Dust and splashed water must stay out of the robot's base where the connector panel is screwed on. Please design the seal for that joint, to IP54.

The base has a milled face with an opening of 234 × 110 mm, corner radius 10 mm. The panel is a flat 4 mm steel plate of 264 × 140 mm with 6 mm corners. Eight M5 screws hold it. From the centre of the opening they lie at x = ±124.5 and ±44 mm, each at y = ±62.5 mm.

The seal may stand up to 2 mm past the panel's edge and 2 mm into the opening. There is grease about, as a grease line passes through the panel. Fitters take the panel off to reach the harness and put it back. We need 400 a year.

The joint is flat, greasy and opened now and then, so a flat gasket of NBR suits it. NBR stands grease. I cut it by laser from 1 mm sheet, which needs no die at 400 a year.

The outline follows the panel, 264 × 140 mm with 6 mm corners. The window follows the opening, 234 × 110 mm with 10 mm corners. This leaves a rim 15 mm wide all round, with the screws on its middle line.

The eight holes are 5.5 mm, so the M5 screws pass without dragging the rubber. There are 4.75 mm of rubber left on each side of a hole, and the seal runs unbroken inside the screws.

One millimetre is enough between a milled face and a flat 4 mm plate. I expect the screws to squeeze it to about 0.85 mm.

CAD program (CadQuery, mm):

```python
"""Panel gasket."""

import cadquery as cq

CLEAR = {3: 3.4, 4: 4.5, 5: 5.5, 6: 6.6, 8: 9, 10: 11, 12: 13.5, 16: 18}


def grid(across, along):
    return [(u * across / 2, v * along / 2) for u, v in ((1, 1), (-1, 1), (-1, -1), (1, -1))]


def oblong(width, height, radius):
    return cq.Workplane("XY").rect(width, height).extrude(GASKET).edges("|Z").fillet(radius)


PANEL_WIDTH = 264
PANEL_HEIGHT = 140
PANEL_RIM = 15
PANEL_SCREWS = [*grid(PANEL_WIDTH - PANEL_RIM, PANEL_HEIGHT - PANEL_RIM), *grid(88, PANEL_HEIGHT - PANEL_RIM)]
GASKET = 1

plate = oblong(PANEL_WIDTH, PANEL_HEIGHT, 6)
window = oblong(PANEL_WIDTH - 2 * PANEL_RIM, PANEL_HEIGHT - 2 * PANEL_RIM, 10)
holes = cq.Workplane("XY").pushPoints(PANEL_SCREWS).circle(CLEAR[5] / 2).extrude(GASKET)

result = plate.cut(window).cut(holes)
```
